Wanted: the wheel of a centrifugal fan that gives a robot vacuum its suction, 100,000 a year.

Heights are in mm above the floor of the fan's scroll, on the motor's axis. Air enters from below through a round inlet of 24. The scroll's wall comes as near as 29 to the axis. A flat lid closes it at 9.0; round the axis the lid has a recess, 25 across, up to 11.0. Two screw heads hang in that recess down to 9.4, between 6.5 and 10.5 from the axis.

The motor sits above. Its knurled steel shaft, 2 in diameter, reaches down to 3.0. It turns anticlockwise, seen from the motor, at 15,000 rpm with 6 mN·m, and 12 at most. Fine dust that passes the filter comes through. The wheel must stay on the shaft without a screw, and must not touch the casing at speed.

Speed rules this part. At 54 mm across, the rim runs at π × 0.054 × 250 = 42 m/s. A thin ring of acetal would then see 1410 × 42² = 2.5 MPa, so strength is ample, and the clearances matter more.

Nine blades, 1.2 mm thick and 5.8 mm high, hang from a 1.4 mm back plate and run 0.5 mm above the scroll's floor. They curve backward from the eye to the rim, to suit the anticlockwise turn. Because they pull on one side of the plate only, its rim dishes up toward the lid at speed, by an estimated half millimetre, to be tested. So the plate runs 1.3 mm below the lid.

The hub rises into the lid's recess and grips 7 mm of shaft. Its 1.92 mm bore is pressed on the knurl.

With no front plate, the blades draw straight out of a simple injection mould. The gate sits on the hub, close to the axis, where it hardly upsets the balance.

The part in CadQuery (millimetres):

```python
"""Impeller, on the motor's axis. The scroll's floor, from which the brief counts heights, lies at z = 37."""

import math

import cadquery as cq

DRAFT = 0.5
RIB_BLEND = 0.7
MOTOR_SHAFT = 2
KNURL_GRIP = 0.08  # of the impeller on the motor's knurled shaft
DUCT_TOP = 35
FAN_WALL = 2
IMPELLER_D = 54
BLADES = 9
BLADE_T = 1.2
FAN_EYE = 24
SCROLL_H = 9
FAN_LID_Z = DUCT_TOP + FAN_WALL + SCROLL_H
IMPELLER_GAP, IMPELLER_T = 1.3, 1.4  # the back plate dishes toward the lid at speed
IMPELLER_Z, IMPELLER_HUB_Z = FAN_LID_Z - IMPELLER_GAP, FAN_LID_Z + 1

back, tip = IMPELLER_Z, DUCT_TOP + FAN_WALL + 0.5
root = back - IMPELLER_T

# curved backward, for a fan that turns anticlockwise from above
points = [
    cq.Vector(r * math.cos(math.radians(a)), r * math.sin(math.radians(a)), 0)
    for r, a in ((FAN_EYE / 2 - 0.5, 0), (19, -32), (IMPELLER_D / 2 - 0.7, -58))
]
arc = cq.Edge.makeThreePointArc(*points)
centre, bend = arc.arcCenter(), arc.radius()

# a ring with drafted walls, of which a drafted sector is one blade
slim = (root - tip) * math.tan(math.radians(DRAFT))
ring = (
    cq.Workplane("XZ", origin=(centre.x, centre.y, 0))
    .polyline([
        (-bend - BLADE_T / 2, root),
        (-bend + BLADE_T / 2, root),
        (-bend + BLADE_T / 2 - slim, tip),
        (-bend - BLADE_T / 2 + slim, tip),
    ])
    .close()
    .revolve(360, (0, 0, 0), (0, 1, 0))
)
sector = (
    cq.Workplane("XY", origin=(centre.x, centre.y, root))
    .polyline([(0, 0)] + [(2 * (p.x - centre.x), 2 * (p.y - centre.y)) for p in points])
    .close()
    .extrude(tip - root, taper=DRAFT)
)
blade = ring.intersect(sector)

# the back plate starts oversize, so that the blends at the blades' ends have room
impeller = cq.Workplane("XY", origin=(0, 0, root)).circle(IMPELLER_D).extrude(IMPELLER_T)
for k in range(BLADES):
    impeller = impeller.union(blade.rotate((0, 0, 0), (0, 0, 1), 360 * k / BLADES))
hub = cq.Workplane("XY", origin=(0, 0, root)).circle(3).extrude(back - 6 - root, taper=6)
reach = IMPELLER_D / 2 + 1
impeller = (
    impeller.union(hub)
    .edges(cq.selectors.BoxSelector((-reach, -reach, root - 0.1), (reach, reach, root + 0.1), boundingbox=True))
    .fillet(RIB_BLEND)
)
impeller = impeller.intersect(
    cq.Workplane("XY", origin=(0, 0, tip)).circle(IMPELLER_D / 2).extrude(back - tip)
)

impeller = impeller.union(
    cq.Workplane("XY", origin=(0, 0, back)).circle(5.4 / 2).extrude(IMPELLER_HUB_Z - back)
)
impeller = impeller.faces(">Z").workplane().hole(MOTOR_SHAFT - KNURL_GRIP)

result = impeller
```
